A rubber track is tensioned by pushing its front idler wheel forward. Your part is one of the two arms that do the pushing, one on each side of the wheel.

Datum: the idler's axis, and the wheel's middle plane. The arm pushes on a fixed steel sleeve, 32 mm in diameter. The sleeve is free between the turning hub's end, 38 mm from the middle plane, and a flange at 54 mm. Behind, the arm is welded to a cross-piece, 56 mm high, whose front face stands 132 mm behind the axis.

The idler must go in and come out forwards without taking the arm off. At its peak torque the motor pulls each run of the track with 4.9 kN, so each arm pushes with about 5 kN. Mud and grit everywhere. 480 a year.

The arm only ever pushes, so it needs no closed eye. A jaw open to the front does the job and lets the wheel out.

I cut it from 10 mm S355 by laser and weld it to the cross-piece. Ten millimetres in the 16 mm between hub and flange leaves 6 mm to share, so nothing rubs on the turning hub.

The jaw is 32.4 mm wide, 0.4 mm over the sleeve, and its round end bears on the sleeve's back. Pressure there is 5,000 / (32 × 10) = 16 MPa. The arm is 56 mm high, like the cross-piece, and behind the jaw it sees only 9 MPa.

The two prongs, 11.8 mm each, run 14 mm past the axis. They keep the arm from riding up or down off the sleeve. Their outer corners are rounded by 5 mm.

CAD program (OpenSCAD, mm):

```openscad
// Fork arm. x runs forward from the idler's axis; z = 0 is the face toward the wheel,
// 42 mm from the wheel's middle plane. The jaw pushes the fixed sleeve.

$fn = 96;

SPACER_D = 32;
FORK_H = 56;
FORK_L = 132;
FORK_T = 10;
FORK_PLAY = 0.4;
TIP_X = 14;  // front of the jaw
TIP_R = 5;   // its outer corners

half = FORK_H / 2;

module outline() {
    hull() {
        translate([-FORK_L, -half])
            square([FORK_L + TIP_X - TIP_R, FORK_H]);
        for (y = [-1, 1])
            translate([TIP_X - TIP_R, y * (half - TIP_R)])
                circle(r = TIP_R);
    }
}

module jaw() {
    hull()
        for (x = [0, FORK_H])
            translate([FORK_PLAY / 2 + x, 0])
                circle(d = SPACER_D + FORK_PLAY);
}

linear_extrude(height = FORK_T)
    difference() {
        outline();
        jaw();
    }
```
